We need the rear half of a toy robot's hollow head, 200,000 a year. Take the head's centre as datum, y backwards, z up.

- **Front half:** meets you at y = 0. The seam is a stepped ball of 28 to 30.5 mm radius over a jaw, 61 mm wide at z −12 and 18 mm at z −35. Its three posts, 5.5 mm across, end at y −9 for (x, z) = (0, 21.5) and at y −8 for (±17, −19.5). They take 2.6 mm tapping screws, driven from behind.
- **Speaker:** 28 mm across, rim 2.5 mm thick, glued in and sounding backwards.
- **Torso:** a shelf 1.24 mm thick, centred at z −40.6, with an opening 15.4 mm wide that reaches y 6.7. It holds the head both up and down.
- **Leads:** four, 1 mm thick, pass down into the torso.

A child may press the crown with 110 N, all of it on this half. Indoor use.

The half must carry a press, hold a speaker and close on the front without showing a step. White ABS, injection moulded with 1.2 mm walls and drawn along y, does all three in one piece.

Half a square neck, 15 mm wide and 6.5 mm deep, passes through the shelf. Flanges 1.7 mm thick above and below trap the shelf with about 0.2 mm of play on each side. The neck's section is about 33 mm², so 110 N gives 3.4 MPa straight down. The crown lies over the seam, 4.4 mm ahead of the section's middle, and that adds about 18 MPa of bending at the seam: 21 MPa in all, about half of the 40 MPa at which ABS yields. Two ribs carry the neck's sides on up into the jaw to z −27; without them the press would bend the jaw's flat floor.

The speaker drops into a round seat with a 2.5 mm lip that centres it for gluing. Thirteen 1.8 mm holes let the sound out. A solid ring between the speaker's rim and the head's wall would be 2.7 to 2.9 mm thick, over twice the wall it stands on, and would leave a sunken ring on the back of the head. So the seat's ring stands outside the rim and is at most 0.7 mm thick, and the rim rests on six ribs inside it, just as thin. Between the ribs the rim touches nothing, so the glue must run all round it to keep the sound from leaking forwards.

The screws sit in deep tubes that run across the seam and 1.2 mm over the front's posts, so the same tubes line up the halves. The mould is gated at the neck flange, where the mark is hidden.

CAD program (FreeCAD, mm):

```python
"""Helmet back."""

import math
import FreeCAD as App
import Part
from FreeCAD import Vector

WALL = 1.2
HEAD_Z = 208.5
BANDS = [(0, 17, 30.2), (21, 35, 28.2), (36.5, 50, 28.9), (53, 90, 30.5)]  # crest to ear: (from, to degrees, radius)
JAW = [(-35, 9, -13, 8), (-32.5, 14.5, -22, 12), (-28.5, 20.5, -25.6, 17), (-23.5, 25.6, -26.3, 22), (-18, 28.6, -26.4, 26.5), (-12.5, 30.6, -26.6, 30), (-6, 30.4, -26.3, 31)]
JAW_EDGE = [(40, -34.9), (40, -17.5), (28.8, -8.3), (25.5, -9), (21.5, -10.8), (13, -10)]
BIG = (2.6, 2, 4.9)
FLOOR = 1.5
SOCKET = 1.2
WELL_DRAFT = 0.9
HEAD_SCREWS = [(0, 21.5, -9), (17, -19.5, -8), (-17, -19.5, -8)]
SPEAKER_R, SPEAKER_Y = 14, 19.5
NECK, NECK_RIB_TOP, SHELF_Z = (7.5, 6.5), -27, 167.9


def spot(axis, u, v, w):
    """The point at w along the axis and (u, v) across it."""
    return Vector(*{"x": (w, u, v), "y": (u, w, v), "z": (u, v, w)}[axis])


def polar(radius, degrees, at=(0, 0)):
    return at[0] + radius * math.cos(math.radians(degrees)), at[1] + radius * math.sin(math.radians(degrees))


def flipped(half):
    return [(-u, *rest) for u, *rest in reversed(half)]


def whole(half):
    """A symmetric outline from its half."""
    return half + [p for p in flipped(half) if abs(p[0]) > 1e-6]


def oblong(u0, u1, v0, v1):
    return [(u0, v0), (u1, v0), (u1, v1), (u0, v1)]


def outline(corners, axis, w, inset=0.0):
    """A wire of lines across the axis at w, drawn in by inset."""
    points = [complex(*c) for c in corners]
    hand = math.copysign(1, sum((a.conjugate() * b).imag for a, b in zip(points, points[1:] + points[:1])))
    turns = []
    for k, p in enumerate(points):
        a, b = p - points[k - 1], points[(k + 1) % len(points)] - p
        a, b = a / abs(a), b / abs(b)
        bend = math.atan2((b / a).imag, (b / a).real)
        across = 1j * (a + b) / abs(a + b)
        q = p + across * hand * inset / math.cos(bend / 2)
        turns.append(spot(axis, q.real, q.imag, w))
    return Part.makePolygon(turns + turns[:1])


def prism(corners, axis, start, end, draft=0.0, inset=0.0):
    """The outline, true at start, narrowing by the draft on its way to end."""
    first = outline(corners, axis, start, inset)
    if not draft:
        return Part.Face(first).extrude(spot(axis, 0, 0, end - start))
    last = outline(corners, axis, end, inset + abs(end - start) * math.tan(math.radians(draft)))
    return Part.makeLoft([first, last], True, True)


def turned(profile, axis, at=(0, 0)):
    """A body of revolution from (radius, place along the axis)."""
    points = [spot(axis, at[0] + 0.6 * r, at[1] + 0.8 * r, w) for r, w in profile]
    section = Part.makePolygon(points + points[:1])
    return Part.Face(section).revolve(spot(axis, *at, 0), spot(axis, 0, 0, 1), 360)


def post(axis, at, tip, root, d, draft=0.6):
    """A round post or core pin, d across at its tip and wider toward its root."""
    return turned([(0, tip), (d / 2, tip), (d / 2 + abs(root - tip) * math.tan(math.radians(draft)), root), (0, root)], axis, at)


def rib(axis, u0, u1, v0, v1, tip, root, draft=0.6):
    """A wall or block, true at its tip and thicker toward its root."""
    return prism(oblong(u0, u1, v0, v1), axis, tip, root, -draft)


def pair(shape):
    return [shape, shape.mirror(Vector(0, 0, 0), Vector(1, 0, 0))]


def well(axis, at, joint, out, screw):
    """The tube that sinks a screw's head from out down to the joint, and fits over its boss."""
    way = math.copysign(1, out - joint)
    return post(axis, at, joint - way * SOCKET, out, screw[2] + 2.8, WELL_DRAFT)


def well_bore(axis, at, joint, out, screw):
    way, socket, hole, head = math.copysign(1, out - joint), 1.05 * screw[0] + 0.12, screw[0] / 2 + 0.15, screw[2] / 2 + 0.3
    steps = [(0, -SOCKET - 0.1), (socket + 0.25, -SOCKET - 0.1), (socket, -SOCKET + 0.4), (socket, 0), (hole, 0), (hole, FLOOR), (head, FLOOR),
             (head + abs(out - joint) * math.tan(math.radians(WELL_DRAFT)), abs(out - joint)), (0, abs(out - joint))]
    return turned([(r, joint + way * w) for r, w in steps], axis, at)


def running(steps):
    """The running total of the steps, from 0."""
    run = [0]
    for step in steps:
        run.append(run[-1] + step)
    return run


def place(run, s):
    """The index of the step that s falls in."""
    return min(sum(r <= s for r in run) - 1, len(run) - 2)


def spaced(fine, run, count):
    """The rows at count even steps along the run."""
    picks = [(place(run, run[-1] * i / count), run[-1] * i / count) for i in range(count + 1)]
    return [[u + (v - u) * (s - run[k]) / (run[k + 1] - run[k]) for u, v in zip(fine[k], fine[k + 1])] for k, s in picks]


def smooth(rows, count=240):
    """Many rows on curves that pass through the given ones and never overshoot them."""
    steps = [math.hypot(b[0] - a[0], max(abs(v - u) for u, v in zip(a[1:], b[1:]))) for a, b in zip(rows, rows[1:])]
    rates = [[(v - u) / h for u, v in zip(a, b)] for a, b, h in zip(rows, rows[1:], steps)]
    slopes = [rates[0], *([2 * p * q / (p + q) if p * q > 0 else 0 for p, q in zip(a, b)] for a, b in zip(rates, rates[1:])), rates[-1]]
    run, out = running(steps), []
    for i in range(count + 1):
        s = run[-1] * i / count
        k = place(run, s)
        t, h = (s - run[k]) / steps[k], steps[k]
        out.append([(1 + 2 * t) * (1 - t) ** 2 * a + t * (1 - t) ** 2 * h * p + t * t * (3 - 2 * t) * b + t * t * (t - 1) * h * q
                    for a, b, p, q in zip(rows[k], rows[k + 1], slopes[k], slopes[k + 1])])
    return out


def stations(rows, inset, count=14):
    """Evenly spaced rows of the body that lies inset inside the given one."""
    fine = [(z, half, -front, back) for z, half, front, back in smooth(rows)]
    if inset:
        low, high = fine[0][0], fine[-1][0]
        levels = [low + inset + (r[0] - low) * (high - low - 2 * inset) / (high - low) for r in fine]
        near = [[(r, math.sqrt(inset ** 2 - (r[0] - z) ** 2)) for r in fine if abs(r[0] - z) < inset] for z in levels]
        fine = [(z, *[max(min(r[i] - reach for r, reach in rs), 1) for i in (1, 2, 3)]) for z, rs in zip(levels, near)]
    run = running(math.hypot(b[0] - a[0], max(abs(v - u) for u, v in zip(a[1:], b[1:]))) for a, b in zip(fine, fine[1:]))
    return spaced(fine, run, count - 1)


def quadrant(half, depth, full, count, lean=0.0):
    """Evenly spaced (x, y) on a quarter of a full ellipse, from its side to its nose."""
    fine = []
    for k in range(100):
        t = k * math.pi / 200
        rise = math.sin(t) ** (2 / full)
        fine.append(((half - lean * rise) * math.cos(t) ** (2 / full), depth * rise))
    fine.append((0, depth))
    run = running(math.dist(a, b) for a, b in zip(fine, fine[1:]))
    return spaced(fine, run, count), run[-1] / count


def spline(points, start, end):
    """A cubic spline through the points, one unit of parameter apart, with the given end derivatives."""
    count = len(points)
    first, last = points[0] + start * (1 / 3), points[-1] - end * (1 / 3)
    diagonal = [3.5] + [4.0] * (count - 4) + [3.5]
    poles = [p * 6 for p in points[1:-1]]
    poles[0] = poles[0] - first * 1.5
    poles[-1] = poles[-1] - last * 1.5
    for k in range(1, len(poles)):
        poles[k] = poles[k] - poles[k - 1] * (1 / diagonal[k - 1])
        diagonal[k] -= 1 / diagonal[k - 1]
    poles[-1] = poles[-1] * (1 / diagonal[-1])
    for k in reversed(range(len(poles) - 1)):
        poles[k] = (poles[k] - poles[k + 1]) * (1 / diagonal[k])
    curve = Part.BSplineCurve()
    curve.buildFromPolesMultsKnots([points[0], first, *poles, last, points[-1]], [4] + [1] * (count - 2) + [4],
                                   [float(k) for k in range(count)], False, 3)
    return curve.toShape()


def half_body(rows, full, inset=0.0, past=1.0):
    """The back half of a sculpted body, with draft from y = 0, and reaching past that plane."""
    wires = []
    for z, half, _, back in stations(rows, inset):
        depth = back + past
        lean = min(0.035 * depth, half / 3)
        points, step = quadrant(half, depth, full, 6, lean)
        points = [Vector(x, y - past, z) for x, y in whole(points)]
        start, end = [Vector(-lean, way * depth, 0).normalize() * step for way in (1, -1)]
        wires.append(Part.Wire([spline(points, start, end), Part.LineSegment(points[-1], points[0]).toShape()]))
    return Part.makeLoft(wires, True, False, False, 8)


def skull(inset):
    """The helmet's ball, with crest, bands and ear plates."""
    shift, bands = math.degrees(inset / 45), [list(b) for b in BANDS]
    for inner, outer in zip(bands, bands[1:]):
        way = 1 if outer[2] > inner[2] else -1
        inner[1], outer[0] = inner[1] + way * shift, outer[0] + way * shift
    spans = [(-b, -a, r) for a, b, r in bands[:0:-1]] + [(-bands[0][1], *bands[0][1:])] + bands[1:]
    arcs = []
    for a, b, r in spans:
        ends = [polar(r - inset, t) for t in (a, (a + b) / 2, b)]
        arcs.append([Vector(p[1], 0, -p[0]) for p in ends])
    edges = []
    for arc, following in zip(arcs, arcs[1:] + arcs[:1]):
        edges += [Part.Arc(*arc).toShape(), Part.LineSegment(arc[-1], following[0]).toShape()]
    ball = Part.Face(Part.Wire(edges)).revolve(Vector(0, 0, 0), Vector(1, 0, 0), 360)
    return ball.common(prism(oblong(-40, 40, -40, 40), "z", -20 + inset, 40))


def helmet(inset=0.0):
    jaw = half_body(JAW, 2.1, inset).common(prism(whole(JAW_EDGE), "y", -2, 35, 1, inset))
    ball = skull(inset).common(prism(oblong(-40, 40, -40, 40), "y", -1, 40))
    return ball.fuse(jaw)


def neck(inset=0.0):
    """A square neck with a flange above and below the torso's shelf."""
    shelf, (half, depth) = SHELF_Z - HEAD_Z, NECK
    tube = prism(oblong(-half, half, shelf - 2.4 - 2 * inset, JAW[0][0] + 4 + inset), "y", -1, depth - inset, 0.6, inset)
    if inset:
        return tube
    return tube.fuse([prism(oblong(-half - 2.5, half + 2.5, z, z + 1.7), "y", -1, depth + 2, 0.6) for z in (shelf - 2.55, shelf + 0.85)])


def neck_ribs():
    """The neck's sides run on up into the jaw, and carry a press on the head past its flat floor."""
    return pair(rib("y", NECK[0] - WALL - 0.2, NECK[0] - 0.3, -50, NECK_RIB_TOP, -2, 35, 0.55))


def grille():
    return [post("y", at, 22, 33, 1.8, 0) for at in [(0, 0)] + [polar(4, 30 + 60 * k) for k in range(6)] + [polar(7.4, 60 * k) for k in range(6)]]


# a ring outside the speaker's rim, and ribs that the rim rests on: both thin, to leave no sink mark on the back of the head
seat = [(SPEAKER_R - 0.05, 35), (SPEAKER_R + 0.15, SPEAKER_Y - 2.5), (SPEAKER_R + 0.65, SPEAKER_Y - 2.5), (SPEAKER_R + 0.8, 35)]
rests = [rib("y", SPEAKER_R - 1.4, SPEAKER_R + 0.4, -0.28, 0.28, SPEAKER_Y, 35, 0.5).rotated(Vector(0, 0, 0), Vector(0, 1, 0), 30 + 60 * k) for k in range(6)]

# the room is open to everything in front of y = 0, where only the wells stand
room = helmet(WALL).fuse(neck(WALL))
room = room.cut([turned(seat, "y"), *rests, *neck_ribs()])
room = room.fuse(Part.makeBox(120, 40, 120, Vector(-60, -40, -60)))
room = room.cut([well("y", (x, z), y, 35, BIG) for x, z, y in HEAD_SCREWS])

# stock for the wells' front ends, which the room trims to shape
stock = [Part.makeCylinder(4.5, 3 - y, Vector(x, y - 2, z), Vector(0, 1, 0)) for x, z, y in HEAD_SCREWS]
shell = helmet().fuse([neck(), *stock])
shell = shell.cut(room)
shell = shell.cut([*grille(), *(well_bore("y", (x, z), y, 35, BIG) for x, z, y in HEAD_SCREWS)])

result = shell.removeSplitter()
Part.show(result)
```
